This part carries one front motor of a small quadcopter. Datum: aircraft centre, x to the left, y aft, in mm.

- Motor axis at (111.5, -96.5). Its foot has four M3 threads on a 16 mm square, turned to the arm's line. Catalogue motors with M3 on a 19 mm circle should fit too.
- The motor's bell is 33 mm across and needs guarding in a crash. The head of its shaft screw, 5.7 mm across, faces the arm.
- Two flat plates hold the inner end from above and below. Their edge crosses the arm about 92 mm from the motor. M3 screws pass at (22.5, -28.5), (31, -39) and (20, -46.5), and an optional one at (15.25, -21.25).
- The opposite arm begins at x = 0, the rear arms at y = -7.5.
- Three motor leads lie on top, 8.2 mm wide in their sleeve.
- Lift 17 N. Dry weather.
- The same part must serve left and right. 1,000 a year, at low cost.

One part for both sides means a flat plate that can be turned over, so it is routed from 5 mm phenolic laminate, which is cheap and needs no mould.

The arm runs straight from the motor to the screw at (22.5, -28.5). It is about 15 mm wide at the neck, which leaves room for the leads, and 18.5 mm near the plates. There 17 N x 86 mm gives 19 MPa, well under the laminate's roughly 100 MPa. It does flex, by about 3 mm at full lift.

The root widens to take all four screws and stops 0.1 mm short of each neighbour's line, so the arms butt without forcing.

Four slots run inward from the 16 mm square to the 19 mm circle and accept both motors. An 8 mm hole clears the shaft screw's head. The motor pad reaches at least 21 mm from the axis all round, inboard of the motor too. That is 4.5 mm beyond the bell, so the pad meets a wall, a post or an upright branch before the bell does when the aircraft hits it level, from whatever side. Two horns at the outer end would save about 4 g, but they guard only the diagonals: between them, and at the motor's sides, the edge would be only about 12 mm from the axis and the bell would stand up to 4.5 mm proud. A flat plate can't guard the bell from a branch that lies level at the bell's own height. Nor does this pad lead once the aircraft leans more than about 14° toward what it hits, as it does in fast flight: the bell's rim stands 18.6 mm above the arm, and 4.5 / 18.6 is the tangent of 13.6°.

The part in build123d (millimetres):

```python
"""Front arm."""

from math import atan2, degrees, sqrt
from build123d import *

M3_CLEAR = 3.2
ARM_T = 5
MOTOR_X, MOTOR_Y = 223 / 2, 193 / 2
STACK_Y, STACK_PITCH = -6, 45
STANDARD_PITCH = 30.5  # the usual M3 square of flight electronics
FRONT, REAR = -1, 1
STACK = {end: (STACK_PITCH / 2, STACK_Y + end * STACK_PITCH / 2) for end in (FRONT, REAR)}
SPARE = {end: (STANDARD_PITCH / 2, STACK_Y + end * STANDARD_PITCH / 2) for end in (FRONT, REAR)}  # for a standard stack
ARM_SCREW = {FRONT: (31, -39), REAR: (35.5, 28)}
POST = {FRONT: (20, -46.5), REAR: (24, 29)}
ARM_ANGLE = {end: degrees(atan2(end * MOTOR_Y - STACK[end][1], MOTOR_X - STACK[end][0])) for end in (FRONT, REAR)}
ROOT_Y, ROOT_GAP = -7.5, 0.1  # the four roots meet on the centre line and on this line
ARM_PAD = [(-60, 8.5, 150), (-24, 7.5, 14), (-7.5, 21, 20), (21, 21, 20)]  # about the motor, x outward; at least 21 from the axis all round, to guard the bell
ARM_ROOT = {FRONT: [(38, -51.5, 10), (15, -51.5, 3), (11, -31, 4), (ROOT_GAP, -24, 2), (ROOT_GAP, ROOT_Y - ROOT_GAP, 2), (26, ROOT_Y - ROOT_GAP, 2), (28, -19, 10)],
            REAR: [(32, 12, 10), (27, ROOT_Y + ROOT_GAP, 2), (ROOT_GAP, ROOT_Y + ROOT_GAP, 2), (ROOT_GAP, 12, 2), (12, 18, 5), (19.5, 33, 3), (27, 33.5, 8)]}
SHAFT_HOLE = 8
MOTOR_PITCH = 16  # four M3 on a square, one in each lobe of the foot
SPARE_MOTOR_CIRCLE = 19  # the arms are slotted inward to the standard 19 x 19 mount of catalogue 2807 motors


def rounded(rows):
    """A face through rows of (x, y, corner radius)."""
    if sum(a[0] * b[1] - b[0] * a[1] for a, b in zip(rows, rows[1:] + rows[:1])) < 0:
        rows = rows[::-1]
    with BuildSketch() as face:
        Polygon(*[row[:2] for row in rows], align=None)
        for x, y, radius in rows:
            if radius:
                fillet(face.vertices().sort_by_distance((x, y, 0))[0], radius)
    return face.sketch


def on_arm(end, x, y, *rest):
    """A place of the plan in the left arm's own coordinates: the motor at the origin, x outward."""
    p = Vector(x - MOTOR_X, y - end * MOTOR_Y).rotate(Axis.Z, -ARM_ANGLE[end])
    return (p.X, p.Y, *rest)


end = FRONT

pad = ARM_PAD + [(x, -y, radius) for x, y, radius in ARM_PAD[::-1]]
inner, outer = SPARE_MOTOR_CIRCLE / 2, MOTOR_PITCH / sqrt(2)
with BuildPart() as part:
    with BuildSketch():
        add(rounded(pad + [on_arm(end, *row) for row in ARM_ROOT[end]]))
        with PolarLocations((inner + outer) / 2, 4, 45):
            SlotCenterToCenter(outer - inner, M3_CLEAR, mode=Mode.SUBTRACT)
    extrude(amount=ARM_T)
    with Locations(*[on_arm(end, *holes[end]) for holes in (STACK, SPARE, ARM_SCREW, POST)]):
        Hole(M3_CLEAR / 2)
    Hole(SHAFT_HOLE / 2)

result = part.part
```
